Two upright posts at the back of a hospital robot carry the rear of its trays and a push handle. Both should be the same piece: 400 a year.

Measure up from the post's foot; all joints are on its front face. A 4 mm steel bulkhead lies against it, with clearance for M6 screws at 14 and 44 on the centreline, and 5 mm pins at 7 (12 left) and 46 (12 right), seen from behind. Two tray supports are screwed on from the front with M5 at 292 and 532, each bringing 25 N down. The handle rests on the top at 606. It has spigots of 20.6 x 34.8, 22 long, with an M4 thread 8 below the top.

At 63 the post passes an opening of 29 deep and 44 wide. A porter's push on a ramp puts 40 N on each post, level, at 620.

The handle's spigot needs a hollow top, and the opening allows 29 x 44. An aluminium tube of 25 x 40 with 2 mm walls fits both, with 2 mm to spare all round and 21 x 36 inside. It is sawn to 606, drilled in a jig and powder coated.

The push bends the post most at the upper M6 screw: 40 x 576 = 23 N m. With the screw's and the pin's holes taken out of the front wall about 1,400 mm³ remain, so the stress is 16 MPa, which is low for 6063-T6.

Nobody can hold a nut inside the tube, so the holes are sized for blind rivet nuts: 9 mm at 14 and 44 for M6, and 7 mm at 292 and 532 for M5. Two 5 mm holes take the pins, which fix the position. A 4.5 hole at 598 is for the handle's screw. Each of these seven holes is filled by its nut, pin or screw. The face has no spare 7 mm holes for moving the supports later. With nothing screwed to them they would stay open: dirt and cleaning fluid would get into the tube, where no cloth reaches, and run down out of its foot into the robot.

The model, in CadQuery:

```python
"""Post."""

import cadquery as cq

CLEAR = {3: 3.4, 4: 4.5, 5: 5.5, 6: 6.6, 8: 9}
RIVET_NUT = {5: (7, 11, 5), 6: (9, 14, 6.5)}  # hole, length, plain length ahead of the thread
SHEET = 2
COLLAR_TOP = 453
TRAY_PITCH = 240
GASKET_GAP = 2
TRAY_Z = [COLLAR_TOP + GASKET_GAP + k * TRAY_PITCH for k in range(3)]
SUPPORT_SCREW = 15
POST_DEPTH = 25
POST_WIDTH = 40
POST_Z = 388
POST_TOP = 994
POST_BOLTS, POST_PINS, POST_PIN = (402, 432), ((-12, 395), (12, 434)), (5, 10)
HANDLE_SCREW_Z = 986
SUPPORT_SCREW_Z = [z - SUPPORT_SCREW for z in TRAY_Z[1:]]


def post_holes():
    rows = [(SUPPORT_SCREW_Z, RIVET_NUT[5][0]), (POST_BOLTS, RIVET_NUT[6][0]), ([HANDLE_SCREW_Z], CLEAR[4])]
    return [(0, z, d) for heights, d in rows for z in heights] + [(y, z, POST_PIN[0]) for y, z in POST_PINS]


bore = (
    cq.Workplane("XY")
    .rect(POST_DEPTH - 2 * SHEET, POST_WIDTH - 2 * SHEET)
    .extrude(POST_TOP - POST_Z)
    .edges("|Z")
    .fillet(1)
)
post = (
    cq.Workplane("XY")
    .rect(POST_DEPTH, POST_WIDTH)
    .extrude(POST_TOP - POST_Z)
    .edges("|Z")
    .fillet(3)
    .cut(bore)
)
for y, z, d in post_holes():
    post = post.cut(cq.Workplane("YZ").center(y, z - POST_Z).circle(d / 2).extrude(-POST_DEPTH))

result = post
```
